This part carries the front or rear edge of the machine's tooling table. Two per machine, 80 a year.

It spans 1,140 mm between corner posts. Each post has an upright slot with an 8.2 mm mouth and 4.5 mm lips. Upper and lower doors leave an 84 mm high band for it.

Take the middle of its underside as datum, seen from outside. Three table beams butt against the inner face at -400, 0 and +400 mm, centred 20 mm up. An upright meets the underside at -184 mm. Beams and upright each have an M8 button screw in the end, and its head must slide into your part and be tightened there with a 5 mm key.

One outer beam brings 700 N down, the other two 300 N each. Don't count on the upright for support. The table holds aligned tooling, so sag matters more than strength.

Sag decides the section. The three loads give 171 N m at mid-span. A 40 x 80 mm slotted profile on edge has about 850,000 mm⁴, so it sags 0.4 mm and sees 8 MPa. A 40 x 40 mm one has about a seventh of that stiffness and would sag nearly 3 mm. The 80 mm height also fits the 84 mm band between the doors.

It is 6063-T6, sawn to 1,140 mm. Both cores are tapped M8 at each end, so two screws one above the other hold it to each post and resist twisting.

The beams' screw heads sit in the lower inner slot, 20 mm up. Level 7 mm holes at -400, 0 and +400 mm let the key reach them from outside. A fourth hole runs down through the full height at -184 mm for the upright's screw.

The model, in CadQuery:

```python
"""Mid rail. The origin is the middle of the profile, 40 mm above the brief's datum; x runs to the right as seen from outside, z is up, and the outer face is at -y."""

import cadquery as cq

WIDTH = 1280
POST = 70
RAIL, PROFILE_WALL = 40, 2.5
SLOT, LIP, SLOT_WIDE, SLOT_SIDE, SLOT_DEEP, SLOT_FLOOR = 8.2, 4.5, 20, 7, 12.2, 9.6
CORE, KEY_HOLE, CORNER_VOID = 6.8, 7, 5.5
INNER_X = WIDTH / 2 - POST
MID_Z = 720
LOW_SLOT_Z = MID_Z - RAIL / 2
MULLION_X = -184
TABLE_BEAM_X = (-400, 0, 400)


def left_end():
    return cq.Workplane("YZ", origin=(-INNER_X, 0, 0))


def right_end():
    return cq.Workplane("YZ", origin=(INNER_X, 0, 0))


def t_slots(body, *places):
    """Cuts the 8 mm slot at each (y, z, angle); at angle 0 it opens toward +z."""
    half = [(SLOT / 2, 1), (SLOT / 2, -LIP), (SLOT_WIDE / 2, -LIP), (SLOT_WIDE / 2, -SLOT_SIDE), (SLOT_FLOOR / 2, -SLOT_DEEP)]
    outline = half + [(-x, y) for x, y in reversed(half)]
    slot = left_end().polyline(outline).close().extrude(2 * INNER_X)
    for y, z, angle in places:
        body = body.cut(slot.rotate((0, 0, 0), (1, 0, 0), angle).translate((0, y, z)))
    return body


def profile(length):
    """A slotted profile along x, with its cores tapped M8 at both ends."""
    body = left_end().rect(RAIL, 2 * RAIL).extrude(length).edges("|X").fillet(2)
    body = t_slots(
        body,
        (0, RAIL, 0),
        (0, -RAIL, 180),
        *((s * RAIL / 2, z, -90 * s) for s in (1, -1) for z in (-RAIL / 2, RAIL / 2)),
    )

    cores = left_end().rarray(1, RAIL, 1, 2).circle(CORE / 2).extrude(length)
    void = PROFILE_WALL + CORNER_VOID / 2
    corners = (
        left_end()
        .rarray(RAIL - 2 * void, 2 * RAIL - 2 * void, 2, 2)
        .rect(CORNER_VOID, CORNER_VOID)
        .extrude(length)
    )
    half = [(6, -13.5), (12, -7.5), (17.5, -7.5), (17.5, 7.5), (12, 7.5), (6, 13.5)]
    middle = left_end().polyline(half + [(-u, -v) for u, v in half]).close().extrude(length)
    body = body.cut(cores).cut(corners).cut(middle)

    for end, depth in ((left_end(), 18), (right_end(), -18)):
        body = body.cut(end.rarray(1, RAIL, 1, 2).circle(4).extrude(depth))
    return body


mullion_hole = (
    cq.Workplane("XY", origin=(MULLION_X, 0, -RAIL))
    .circle(KEY_HOLE / 2)
    .extrude(2 * RAIL)
)
table_beam_holes = (
    cq.Workplane("XZ", origin=(0, RAIL / 2, LOW_SLOT_Z - MID_Z))
    .pushPoints([(x, 0) for x in TABLE_BEAM_X])
    .circle(KEY_HOLE / 2)
    .extrude(RAIL)
)

rail = profile(2 * INNER_X).cut(mullion_hole).cut(table_beam_holes)

result = rail
```
